- Rear body of a keystone jack: it guides eight wires into cutting blades and carries the sprung panel latch. Datum: jack face (depth), centreline (height), mid-plane (side).
- Front body: meets at 16.0 mm depth, 18.2 mm high, 15.3 mm wide. Its two tabs are 6.0 mm wide, outer faces 6.8 mm from the mid-plane, with 0.4 mm barbs catching at 17.55 mm. Its four hinge corners reach back to 18.3 mm, beyond heights ±6.4 and sides ±4.85 mm. Each side wall has a seat for a tongue, 0.85 mm deep, 4.4 mm wide at 13.7 mm depth and 8.1 mm wide at 16.0 mm.
- Blades: 2.4 x 0.4 mm, turned 45 degrees, at heights ±6.4 and sides ±2.4 and ±5.45 mm, tips at 29.5 mm.
- Circuit board: carries the blades, 16.0 mm high, 11.6 mm wide, rear face at 16.0 mm depth. It lies on ledges in the front body and must be held there from behind.
- Wires: 1.0 mm over insulation, laid in the height direction, pushed to 27.4 mm depth.
- Wire cap: slides over in depth, with rooms at heights 4.05 to 8.55 mm, both sides. Its lower inner rail is open in the middle, the upper whole; it must fit one way only. Its eight ribs, 1.3 mm thick, push the wires down their slots and reach 27.9 mm depth.
- Panel: edge at height 12.4 mm, front at 8.2 mm depth, 1.5 to 1.6 mm thick. A finger frees it below 20 N.
- 500,000 a year, class V-0.

Two columns carry the wires, each 4.15 mm thick, so they sit in the cap's rooms with 0.1 mm or more on either face. Their slots have 2.4 mm mouths and narrow from 1.5 to 1.4 mm, which guides a 1.0 mm wire without gripping it. The cap's 1.3 mm ribs set the least width: where they end, at 27.9 mm depth, the slot is 1.45 mm wide and leaves them 0.07 mm on either side. Slanted pockets leave 0.07 to 0.1 mm round each blade, and funnels below gather the blades as the block is pushed on.

A 0.7 mm key on the lower column passes only the cap's open rail.

The latch is part of the block, in PC-ABS V0. It is about 1.05 mm thick and 9.4 mm wide, with a 0.8 mm barb. Bending it 1.0 mm over 8.9 mm takes about 9 N. Its outer face stands at 12.6 mm, so the panel edge keeps it bent by 0.2 mm.

The mould draws along the jack's axis, and one slide forms the latch's outside. Windows in two thin walls take the tabs' barbs.

CAD program (FreeCAD, mm):

```python
"""IDC block. Depth runs along -y from the jack's face, height along x, side along z."""

import math

import FreeCAD as App
import Part
from FreeCAD import Vector

DRAFT = 0.5
WALL, PLAY, GAP, LAND = 1.05, 0.05, 0.1, 0.5
SNAP_PLAY = 0.15  # behind each catch and at faces that could meet first, so that it drops in at either end of the moulding tolerance
FACE_R = 0.4
CATCH_H = 9.4
PAD_X = 10.4
LATCH_X, LATCH_ROOT, LATCH_R, LATCH_BARB = 12.6, 19.6, 3.3, 0.8
PANEL_FRONT = 8.2
PANEL_BACK = 9.9
LATCH_TIP, LATCH_TIP_T, LATCH_ROOT_T, LATCH_STOP_H = 6.2, 0.3, 1.4, 6.4
BODY_X = 9.1
BODY_H = 15.3
SEAM = 16.0
RIB_END = 13.7
TONGUE_TIP = 4.4
TONGUE_BASE = 8.1
TONGUE_T = 0.8
TAB_W = 6.0
TAB_T = 1.05
KNUCKLE_X = 6.4
KNUCKLE_Z = 4.85
KNUCKLE_WEB = 0.8
KNUCKLE_END = 18.3
BASE_END, COLUMN_END, COLUMN_IN, COLUMN_OUT, COLUMN_BREAK = 24.7, 30.4, 4.2, 8.35, 0.15
CHANNEL_W, FLOOR_D, STEP_D, WINDOW_W, WINDOW_D = 6.9, 20.2, 21.3, 5.1, 17.4
WIRE_SLOT, MOUTH_W, MOUTH_D = 1.5, 2.4, 0.9
KEY_T, KEY_END, MARK_L, MARK_W, MARK_D = 0.7, 30.0, 3.0, 0.35, 0.15
SLOT_END, POST_W, POST_T, TAB_ROOM = 26.3, 2.0, 1.2, 0.2
CELL, CELL_DRAFT, CELL_END, FUNNEL_END, FUNNEL_ANGLE = 2.7, 1.5, 23.5, 26.8, 20
IDC_X = 6.4
IDC_Z = (5.45, 2.4, -2.4, -5.45)
IDC_SLANT = 45
IDC_W = 2.4
IDC_T = 0.4
IDC_SPOTS = [(x, z) for x in (-IDC_X, IDC_X) for z in IDC_Z]
WING_H = 18.2


def mirrored(*corners):
    """The corners of one side, and then those of the other."""
    return [*corners, *[(-x, y) for x, y in reversed(corners)]]


def prism(x0, x1, height, start, end, z=0, draft=DRAFT, slant=0):
    """A rectangle from x0 to x1 at the depth start, drawn with draft to the depth end."""
    width, length = abs(x1 - x0), abs(end - start)
    inset = length * math.tan(math.radians(draft))
    (y0, w0, h0), (y1, w1, h1) = sorted([
        (-start, width / 2, height / 2),
        (-end, width / 2 - inset, height / 2 - inset),
    ])
    solid = Part.makeWedge(-w0, y0, -h0, -h1, -w1, w0, y1, h0, h1, w1)
    solid.rotate(Vector(0, 0, 0), Vector(0, 1, 0), slant)
    solid.translate(Vector((x0 + x1) / 2, 0, z))
    return solid


def plate(corners, z, height):
    """An outline in x and y, extruded along z."""
    points = [Vector(x, y, z) for x, y in corners]
    return Part.Face(Part.makePolygon(points + points[:1])).extrude(Vector(0, 0, height))


def upright_edges(solid, *corners):
    """The edges along z at the given corners of an outline."""
    return [
        edge
        for edge in solid.Edges
        if any(all(math.hypot(v.X - x, v.Y - y) < 0.001 for v in edge.Vertexes) for x, y in corners)
    ]


def blade_cell():
    """The room for a pair of blades, which ends in a funnel for each"""
    pitch = IDC_Z[0] - IDC_Z[1]
    cell = prism(-CELL, CELL, 2 * (pitch + CELL), SEAM, CELL_END, draft=0)
    for z in (-pitch / 2, pitch / 2):
        cell = cell.fuse(
            prism(-IDC_W / 2 - GAP, IDC_W / 2 + GAP, IDC_T + 2 * GAP, FUNNEL_END, CELL_END, z=z, draft=-FUNNEL_ANGLE, slant=IDC_SLANT)
        )
    return cell.common(prism(-CELL / 2, CELL / 2, pitch + CELL, FLOOR_D - WALL, FUNNEL_END, draft=CELL_DRAFT))


def blade_room():
    """What the block is cored with from the front"""
    cell = blade_cell()
    side, roof, floor = BODY_X - WALL, BODY_H / 2 - TONGUE_T, FLOOR_D - WALL
    slit, corner = TAB_T + PLAY + TAB_ROOM, KNUCKLE_X - 3 * PLAY
    end = -KNUCKLE_END - 3 * PLAY
    room = prism(-side, side, 2 * roof, SEAM, floor)
    for s in (-1, 1):
        # A slit takes the tab and lets the wall above it spring; a post holds the board on its ledges
        room = room.fuse(prism(-side, side, slit, SEAM, FLOOR_D, z=s * (roof - slit / 2)))
        room = room.cut(prism(s * (side - POST_W), s * BODY_X, POST_T, floor, SEAM))
        # A cell for each pair of blades, and a corner for each knuckle
        for x in (-IDC_X, IDC_X):
            room = room.fuse(cell.translated(Vector(x, 0, s * (IDC_Z[0] + IDC_Z[1]) / 2)))
        knuckle = plate(
            [(corner - KNUCKLE_WEB + GAP, -SEAM), (corner, GAP - SEAM - KNUCKLE_WEB), (corner, end), (PAD_X, end), (PAD_X, -SEAM)],
            s * (KNUCKLE_Z - GAP),
            s * (WING_H / 2 - KNUCKLE_Z),
        )
        room = room.fuse(knuckle).fuse(knuckle.mirror(Vector(0, 0, 0), Vector(1, 0, 0)))
    return room.removeSplitter()


LATCH_INSIDE = [(BODY_X - WALL / 2, LATCH_ROOT_T - LATCH_ROOT), (LATCH_X - WALL - PLAY, LATCH_ROOT_T - LATCH_ROOT), (LATCH_X - WALL + PLAY, -LATCH_TIP)]

top, barb = BODY_H / 2, LATCH_X + LATCH_BARB

# Base, stepped down to two columns with the channel between them
block = prism(-BODY_X, BODY_X, BODY_H, SEAM, COLUMN_END)
for x0, x1 in ((-PAD_X, -COLUMN_OUT), (-COLUMN_IN, COLUMN_IN), (COLUMN_OUT, PAD_X)):
    block = block.cut(prism(x0, x1, WING_H, COLUMN_END, BASE_END))
block = block.makeChamfer(COLUMN_BREAK, [edge for edge in block.Edges if edge.CenterOfMass.y < 0.01 - COLUMN_END])
block = block.cut(prism(-CHANNEL_W / 2, CHANNEL_W / 2, WING_H, BASE_END, STEP_D))
block = block.cut(prism(-TAB_W / 2 - GAP, TAB_W / 2 + GAP, BODY_H - 2 * TONGUE_T, STEP_D, FLOOR_D, draft=0))

# Key that lets the cap on one way only, and a groove in the opposite corner post
block = block.fuse(prism(-COLUMN_IN - LAND, -CHANNEL_W / 2, KEY_T, BASE_END, KEY_END))
block = block.cut(
    prism(IDC_X - MARK_L / 2, IDC_X + MARK_L / 2, MARK_W, COLUMN_END, COLUMN_END - MARK_D, z=IDC_Z[0] + MOUTH_W / 2 + MARK_W)
)

# Tongues, and the windows that take the housing's barbs
walls = [top - TONGUE_T, -top]
for z in walls:
    tongue = plate(
        mirrored((TONGUE_TIP / 2 - PLAY, -RIB_END - SNAP_PLAY), (TONGUE_BASE / 2 - 2 * GAP, -SEAM)),
        z,
        TONGUE_T,
    )
    block = block.fuse(tongue)
for z in walls:
    window = plate(
        mirrored((WINDOW_W / 2, -WINDOW_D), (WINDOW_W / 2 + PLAY, -STEP_D)),
        z - GAP,
        TONGUE_T + 2 * GAP,
    )
    window = window.makeFillet(FACE_R, upright_edges(window, *mirrored((WINDOW_W / 2, -WINDOW_D))))
    block = block.cut(window)

# Panel latch with its barb and stop
latch = plate(
    [
        *LATCH_INSIDE,
        (LATCH_INSIDE[-1][0] + LATCH_TIP_T, -LATCH_TIP),
        (barb, LAND - PANEL_FRONT),
        (barb, -PANEL_FRONT),
        (LATCH_X, -PANEL_FRONT),
        (LATCH_X, -LATCH_ROOT),
        (BODY_X - WALL / 2, -LATCH_ROOT),
    ],
    -CATCH_H / 2,
    CATCH_H,
)
latch = latch.makeFillet(LATCH_R - WALL, upright_edges(latch, LATCH_INSIDE[1]))
latch = latch.makeFillet(LATCH_R, upright_edges(latch, (LATCH_X, -LATCH_ROOT)))
stop = Part.makeBox(LATCH_BARB, WALL, LATCH_STOP_H, Vector(LATCH_X, -PANEL_BACK - WALL, -LATCH_STOP_H / 2))
block = block.fuse(latch).fuse(stop).removeSplitter()
block = block.cut(blade_room())

# Wire slots with their mouths, crossed by the slanted blade pockets
outline = [
    Vector(-BODY_X, y, z)
    for z, y in mirrored((MOUTH_W / 2, -COLUMN_END), (WIRE_SLOT / 2, MOUTH_D - COLUMN_END), (WIRE_SLOT / 2 - PLAY, -SLOT_END))
]
wire_slot = Part.Face(Part.makePolygon(outline + outline[:1])).extrude(Vector(2 * BODY_X, 0, 0))
for z in IDC_Z:
    block = block.cut(wire_slot.translated(Vector(0, 0, z)))
for x, z in IDC_SPOTS:
    block = block.cut(
        prism(x - IDC_W / 2 - GAP, x + IDC_W / 2 + GAP, IDC_T + 2 * GAP, COLUMN_END, SLOT_END, z=z, slant=IDC_SLANT)
    )

result = block.removeSplitter()
Part.show(result)
```
